Design the cover that closes the tail of a robotic mower and arches over both drive wheels. From the middle of the axle (x back, y right, z up), the wheels have a radius of 100 mm and lie between y ±151 and ±203; they throw mud and wet grass. Seats for 3.5 mm screws are at x -20, y ±108 and x 42, y ±50, all at z 118. A front cover overlaps the part as far as x 83 in the middle and locates in it with 7 mm pegs at x 42, y ±82. A control panel 160 mm wide stands in the part's front edge; it reaches back to x -2 and rises to z 132. A rain sensor at x 90, z 104 needs rain through a grille 206 mm wide. A red lens strip, 10 mm high and up to 285 mm long, sits at z 69. Below, a carrying handle with its top at z -10 needs room for a hand. It sees sun, hose jets and no load beyond handling. We need 60,000 a year.

The part is a thin skin with curves in two directions, so it is moulded, in ASA for the sun. The wall is 3.5 mm.

Over the wheels the skin lies about 110 mm from the axle. That leaves some 7 mm between its inside and the tyre for mud to pass. The mould's parting follows the arches; lower down they stand upright, and their edges lean 3 degrees so that the steel closes without rubbing.

All four screws and both 7.8 mm peg holes lie in the skin, framed by an upright band that slips under the front cover with 0.4 mm of play, so the front cover hides the screw heads. A notch in the front edge clears the control panel by 6 mm.

An opening in the top takes the grille above the rain sensor. The lens lies in a recess 1.2 mm deep, which a slide forms together with eight shallow fields. A notch in the lower edge rises to 14 mm above the axle, 24 mm over the handle, and lets fingers in.

The part in FreeCAD (millimetres):

```python
"""Rear cover. x and y count from the middle of the axle, but z from 112 mm below it. The shell is the front cover that overlaps this part."""

import FreeCAD as App
import Part
from FreeCAD import Vector
from math import acos, cos, hypot, radians, sin, tan

SIDE = App.Placement(Vector(), App.Rotation(Vector(1, 0, 0), 90))  # a side view: x to the right, z up; its normal points to -y
END = App.Placement(Vector(), App.Rotation(Vector(1, 1, 1), 120))  # a view from the rear: y to the right, z up; its normal points to +x


def both(half):
    """A list of (x, y, ...) and its mirror image across the mower's middle."""
    return [*half, *((p[0], -p[1], *p[2:]) for p in reversed(half) if p[1])]


def polar(r, angle):
    return r * cos(radians(angle)), r * sin(radians(angle))


def oblong(x0, x1, y0, y1, r):
    return [(x0, y0, r), (x1, y0, r), (x1, y1, r), (x0, y1, r)]


def outline(corners, z=0, inset=0):
    """The closed outline through corners (x, y, radius) at height z, moved inward by inset."""
    at = [Vector(c[0], c[1], z) for c in corners]
    hand = 1 if sum(at[k - 1].cross(at[k]).z for k in range(len(at))) > 0 else -1
    bends = []
    for k, c in enumerate(corners):
        come, go = (at[k] - at[k - 1]).normalize(), (at[(k + 1) % len(at)] - at[k]).normalize()
        way = 1 if come.cross(go).z > 0 else -1
        half = acos(max(-1, min(1, come.dot(go)))) / 2
        inward = (go - come).normalize()
        tip = at[k] + inward * (way * hand * inset / cos(half))
        r = max(c[2] - way * hand * inset, 0.3) if len(c) > 2 and c[2] else 0
        bends.append((tip - come * (r * tan(half)), tip + inward * (r / cos(half) - r), tip + go * (r * tan(half))) if r else (tip,))
    edges = []
    for k, bend in enumerate(bends):
        if len(bend) == 3:
            edges.append(Part.Arc(*bend).toShape())
        edges.append(Part.LineSegment(bend[-1], bends[(k + 1) % len(bends)][0]).toShape())
    return Part.Wire(edges)


def prism(corners, z0, z1, inset=0, draft=0):
    """An outline at z0, drawn to z1 and narrowing that way by its draft."""
    if not draft:
        return Part.Face(outline(corners, z0, inset)).extrude(Vector(0, 0, z1 - z0))
    return Part.makeLoft([outline(corners, z0, inset), outline(corners, z1, inset + abs(z1 - z0) * tan(radians(draft)))], True, True)


def across(corners, y0, y1):
    """A side view's outline (x, z, radius), drawn from y0 to y1."""
    return prism(corners, -y0, -y1).transformed(SIDE.toMatrix())


def along(corners, x0, x1):
    """A rear view's outline (y, z, radius), drawn from x0 to x1."""
    return prism(corners, x0, x1).transformed(END.toMatrix())


def block(x0, x1, y0, y1, z0, z1):
    return Part.makeBox(x1 - x0, y1 - y0, z1 - z0, Vector(x0, y0, z0))


def rod(start, end, d, draft=0):
    """A round post, pin or hole of diameter d at its start, narrowing by its draft."""
    way = end - start
    if not draft:
        return Part.makeCylinder(d / 2, way.Length, start, way)
    return Part.makeCone(d / 2, d / 2 - way.Length * tan(radians(draft)), way.Length, start, way)


def posts(spots, d, z0, z1, draft=1):
    return [rod(Vector(x, y, z0), Vector(x, y, z1), d, draft) for x, y in spots]


def corners_of(body, where):
    """The edges in which two faces meet at an angle, and whose middle passes the test where."""
    edges = []
    for edge in body.Edges:
        middle = edge.discretize(3)[1]
        if where(middle):
            ways = [face.normalAt(*face.Surface.parameter(middle)) for face in body.ancestorsOfType(edge, Part.Face)]
            if ways[0].getAngle(ways[-1]) > radians(35):
                edges.append(edge)
    return edges


def between(rows, x):
    """The row at x, on smooth curves through the given rows that never overshoot them."""
    k = min(max(sum(r[0] <= x for r in rows) - 1, 0), len(rows) - 2)
    rate = lambda i: [(b - a) / (rows[i + 1][0] - rows[i][0]) for a, b in zip(rows[i], rows[i + 1])]
    slope = lambda i: [2 * p * q / (p + q) if p * q > 0 else 0 for p, q in zip(rate(max(i - 1, 0)), rate(min(i, len(rows) - 2)))]
    h = rows[k + 1][0] - rows[k][0]
    t = (x - rows[k][0]) / h
    return [(1 + 2 * t) * (1 - t) ** 2 * a + t * (1 - t) ** 2 * h * p + t * t * (3 - 2 * t) * b + t * t * (t - 1) * h * q for a, b, p, q in zip(rows[k], rows[k + 1], slope(k), slope(k + 1))]


def sunk(curve, at, wall):
    """The points of the section curve(at), moved within its plane so that they lie one wall under the lofted surface."""
    points, before, after = curve(at), curve(at - 0.5), curve(at + 0.5)
    moved = []
    for k, p in enumerate(points):
        run = (points[min(k + 1, len(points) - 1)] - points[max(k - 1, 0)]).normalize()
        flat = (points[1] - points[0]).cross(points[-1] - points[0]).normalize()
        inward, ahead = flat.cross(run), after[k] - before[k]
        moved.append(p + inward * (wall * hypot(1, ahead.dot(inward) / ahead.dot(flat))))
    return moved


def smooth(points):
    curve = Part.BSplineCurve()
    curve.interpolate(Points=points, Parameters=[float(k) for k in range(len(points))])
    return curve.toShape()


def closed(*edges):
    """Curves that follow each other, closed by a straight line."""
    return Part.Wire([*edges, Part.LineSegment(edges[-1].Vertexes[-1].Point, edges[0].Vertexes[0].Point).toShape()])


ground = 12  # height of the surface on which the wheels stand
wall = 3.5
corner_r = 1.5
wheel_r = 100
axle_z = ground + wheel_r
shell_rows = [
    (-518, 178, 26, 177, 70, 159), (-510, 185, 38, 183, 96, 157), (-495, 193, 46, 190, 113, 155), (-450, 211, 62, 207, 143, 150),
    (-400, 228, 76, 223, 168, 146), (-345, 242, 88, 236, 191, 142), (-280, 253, 100, 247, 209, 137), (-200, 260, 109, 253, 218, 132),
    (-100, 264, 114, 256, 221, 128), (0, 263, 118, 259, 220, 128), (95, 258, 120, 256, 216, 128)]
shell_stations = [-518, -513, -505, -492, -474, -452, -426, -396, -362, -325, -285, -245, -205, -165, -120, -75, -30, 15, 55, 95]
shell_fullness = 0.7
shell_shoulder = 13
shell_draft = 1
shell_pegs = both([(42, 82)])
rear_angles = [0, 18, 33, 45, 58, 74, 90, 120]
rear_rows = [
    (0, 128, 129, 140, 148, 150, 132, 126, 138), (60, 127, 128, 138, 146, 149, 132, 126, 138), (105, 124, 125, 133, 140, 144, 130, 125, 135),
    (135, 117, 118, 122, 125, 127, 123, 120, 125), (155, 113, 113, 114, 115, 115, 114, 114, 114), (175, 111, 111, 111, 111, 111, 111, 111, 111),
    (225, 109, 109, 109, 109, 109, 109, 109, 109)]
rear_stations = [0, 30, 60, 85, 105, 120, 135, 150, 165, 180, 195, 210, 225]
rear_hem, rear_knee, rear_front, rear_side = 90, 125, -42, 191  # under the knee the arches stand upright, and their edges lean 3 degrees
rear_side_view = [(rear_front + 6, rear_hem), (230, rear_hem), (230, 330), (rear_front - 8.5, 330)]
rear_end_view = [(y, z) for z, y in both([(rear_hem, rear_side - 1.5), (rear_knee, rear_side + 0.4), (330, rear_side + 2.7)])]
rear_band = both([(rear_front - 8, 169), (20, 153, 300), (73, 128, 39), (82, 0, 900)])
handle_notch = [(-129, 80), (129, 80), (92, 126, 14), (-92, 126, 14)]
rear_screws, rear_seat_z = both([(-20, 108), (42, 50)]), 230
grille_half = 103
grille_plan = both([(84, 0, 900), (79, grille_half, 2), (106, grille_half, 2), (114, 0, 600)])
grille_lip_z = 199  # the rear cover's lip under the bars ends in a land
lens_face = [(-143, 186.5, 1.5), (-136, 176, 3), (136, 176, 3), (143, 186.5, 1.5)]
sign_fields, sign_pitch, sign_z = 8, 20.5, (145, 166)
panel_plan = both([(-305, 42, 10), (-255, 80, 30), (-2, 80, 20)])


def shell_curve(x):
    """The shell's section at x, from the foot of the right flank over the deck to the foot of the left one."""
    _, crown, deck_y, deck_z, flank_y, flank_z = between(shell_rows, x)
    top, low = Vector(x, deck_y, deck_z), Vector(x, flank_y, flank_z)
    lean = tan(radians(shell_draft))
    corner_z = deck_z - (flank_y - deck_y) * tan(radians(shell_shoulder)) * min(1, (deck_z - flank_z) / 50)
    corner = Vector(x, flank_y - lean * (corner_z - flank_z), corner_z)
    shoulder = Part.BezierCurve()
    shoulder.setPoles([low, low + (corner - low) * shell_fullness, top + (corner - top) * shell_fullness, top])
    right = [low + Vector(0, lean * drop, -drop) for drop in (90, 58, 33, 14)] + shoulder.toShape().discretize(11)
    deck = [Vector(x, deck_y * k / 3, crown - (crown - deck_z) * (k / 3) ** 2) for k in (2, 1, 0, -1, -2)]
    return right + deck + [Vector(x, -p.y, p.z) for p in reversed(right)]


def shell_body(depth=0):
    sections = []
    for x in [shell_stations[0] + depth, *shell_stations[1:-1], shell_stations[-1] + depth]:
        points = sunk(shell_curve, x, depth)
        points[0], points[-1] = (p - Vector(0, 0, depth) for p in (points[0], points[-1]))
        sections.append(closed(smooth(points[:15]), smooth(points[14:21]), smooth(points[20:])))
    return Part.makeLoft(sections, True, False, False, 8)


def rear_curve(y):
    """The rear cover's section at y, from its foot over the wheel to the front."""
    radii = between([(-r[0], *r[1:]) for r in rear_rows[:0:-1]] + rear_rows, y)[1:]
    table = list(zip(rear_angles, radii))
    arc = [polar(between(table, a)[1], a) for a in range(0, rear_angles[-1] + 1, 6)]
    return [Vector(radii[0] + drop / 30, y, axle_z - drop) for drop in (39, 26, 13)] + [Vector(x, y, axle_z + z) for x, z in arc]


def rear_body(depth=0):
    sections = []
    for y in [-y for y in rear_stations[:0:-1]] + rear_stations:
        points = sunk(rear_curve, y + (y == rear_stations[-1]) * depth - (y == -rear_stations[-1]) * depth, depth)
        corner = Vector(points[-1].x - 2 * depth, points[-1].y, points[0].z - depth)
        sections.append(closed(smooth(points), Part.LineSegment(points[-1], corner).toShape()))
    return Part.makeLoft(sections, True, False, False, 8)


def sign_field(k):
    y = (k - (sign_fields - 1) / 2) * sign_pitch
    return along(oblong(y - 9, y + 9, *sign_z, 2.5), 100, 140)


rear = rear_body()
rear_middle = rear_body(wall / 2)

band = prism(rear_band, 205, 262, 0, 0.6)
band = band.cut(prism(rear_band, 262, 204, 2.7, 0.6))
band = band.common(shell_body(wall + 0.4))
band = band.cut(rear_middle)

recesses = along(lens_face, 80, 140).fuse(block(80, 140, -3, 3, lens_face[1][1] - 0.4, lens_face[0][1])).removeSplitter()  # with room for the scar of the lens's gate
recesses = recesses.cut(rear_body(1.2))

sign_floor = rear_body(0.5)
signs = [sign_field(k).cut(sign_floor) for k in range(sign_fields)]

seats = [post.common(rear_middle) for post in posts(rear_screws, 13, 240, rear_seat_z, 3)]

cover = rear.cut(rear_body(wall))
cover = cover.fuse(band)
cover = cover.common(across(rear_side_view, -260, 260).common(along(rear_end_view, -100, 240)))
cover = cover.makeFillet(corner_r, corners_of(cover, lambda p: p.x > rear_front + 5 and band.isInside(p, 0.01, True) and rear.isInside(p, 0.01, True)))
cover = cover.fuse(seats)
cover = cover.cut([recesses, *signs])
grille = prism(grille_plan, 180, 250).fuse(block(95, 125, -grille_half, grille_half, grille_lip_z, 215)).removeSplitter()
cover = cover.cut([along(handle_notch, 60, 200), grille, prism(panel_plan, 215, 245, -6)])
cover = cover.cut(posts(rear_screws, 8, 245, rear_seat_z + wall, 2) + posts(rear_screws, 4, 225, 240, 0) + posts(shell_pegs, 7.8, 228, 245, 0))

result = cover
Part.show(result)
```
